- Case of a flat 100 W braking resistor: it encloses the heating element and passes its heat to a metal panel.
- Datum: centre of the cable-end face; x along, y across, z up.
- The wrapped element, 52.8 x 9.2 mm, slides in along x. With its seals and a flush end cap of 52.5 x 9 mm it takes 110 mm. Silicone fills x = 0 to 14 and 101 to 109.5, sand the rest.
- Panel: flat, with M4 threads at x = 6 and 104, y = ±30.
- Two steel straps, 11 x 1.5 mm, come round the end face and lie along y = ±34 at z = 0. Their bends have 1.5 mm inside radius. An M4 x 6 screw (4 mm head, 0.5 mm washer, 1.5 N·m) holds each at x = 32.5, carries 50 N and earths the case.
- Room: 90 x 18 mm; screw heads may not stand proud.
- Case up to 200 °C, water jets.
- 20,000 a year.

The section is the same all along and only the ends need sealing, so this is a 6063-T6 extrusion, sawn to 110 mm. The cavity of 53.6 x 9.5 mm leaves the element 0.4 mm a side in width and 0.15 in height.

Solid bars 7.2 mm wide flank the cavity. The 4.8 mm fixing holes pass through them and leave 0.8 mm to the cavity, which is acceptable because silicone lies behind. The M4 side threads are blind: the drill stops 1 mm short of the cavity, so no water path opens. It must be flat-ended: an ordinary 118° point is 1 mm long and, below the full 6.2 mm of bore, would reach the cavity.

Each side has a channel 6 mm deep. Strap, washer and head add up to exactly that, so the width stays 80 mm. The cable end of each bar is notched 2.5 x 1.5 mm, since a square corner would foul the inside of the strap's bend.

Nine shallow grooves on top stop short of the bolt heads. Those heads lie flush in 9 mm countersinks, for M4 flat-head bolts to ISO 10642: an M4 cap head on top would stand 4 mm proud and make 19 mm where there is room for 18. At least 0.8 mm of wall remains from hole and countersink to cavity and channel. The part is anodised with its side threads masked, so that the screws earth it.

CAD program (build123d, mm):

```python
"""Housing."""

from build123d import *

LENGTH, WIDTH, HEIGHT = 110, 80, 15
BODY_W, FLANGE_T, EDGE_R = 68, 1.7, 0.5
CAVITY_W, CAVITY_H, CAVITY_R = 53.6, 9.5, 0.5
GROOVES, GROOVE_PITCH, GROOVE_W, GROOVE_DEPTH = 9, 5, 3.3, 0.7
FIX_X, FIX_Y, FIX_D, FIX_SINK = 98, 60, 4.8, 9  # for four M4 flat-head bolts into the panel, heads flush
SCREW_X = 32.5
SCREW_D = 4
SCREW_PITCH = 0.7
TAP_DEPTH, TAP_DRILL_DEPTH = 5.1, 6.2  # blind, so that the cavity stays sealed
NOTCH_L, NOTCH_W, NOTCH_DEPTH, NOTCH_R = 2.5, 11.4, 1.5, 2  # room for the bend of each strap
DOWN = (Align.CENTER, Align.CENTER, Align.MAX)

with BuildPart() as housing:
    with BuildSketch(Plane.YZ) as profile:
        Rectangle(WIDTH, HEIGHT)
        with GridLocations(WIDTH, 0, 2, 1):
            Rectangle(WIDTH - BODY_W, HEIGHT - 2 * FLANGE_T, mode=Mode.SUBTRACT)
        fillet(profile.vertices(), EDGE_R)
        with Locations((0, (HEIGHT - GROOVE_DEPTH) / 2)), GridLocations(GROOVE_PITCH, 0, GROOVES, 1):
            Trapezoid(GROOVE_W, GROOVE_DEPTH, 45, rotation=180, mode=Mode.SUBTRACT)
        RectangleRounded(CAVITY_W, CAVITY_H, CAVITY_R, mode=Mode.SUBTRACT)
    extrude(amount=LENGTH)
    with Locations((LENGTH / 2, 0, HEIGHT / 2)), GridLocations(FIX_X, FIX_Y, 2, 2):
        CounterSinkHole(FIX_D / 2, FIX_SINK / 2, counter_sink_angle=90)
    for side in (-1, 1):
        with Locations(Plane((SCREW_X, side * BODY_W / 2, 0), z_dir=(0, side, 0))):
            Cylinder(SCREW_D / 2, TAP_DEPTH, align=DOWN, mode=Mode.SUBTRACT)
            Cylinder((SCREW_D - SCREW_PITCH) / 2, TAP_DRILL_DEPTH, align=DOWN, mode=Mode.SUBTRACT)
        with BuildSketch(Plane((0, side * BODY_W / 2, 0), x_dir=(1, 0, 0), z_dir=(0, side, 0))):
            RectangleRounded(2 * NOTCH_L, NOTCH_W, NOTCH_R)
        extrude(amount=NOTCH_DEPTH, both=True, mode=Mode.SUBTRACT)

result = housing.part
```
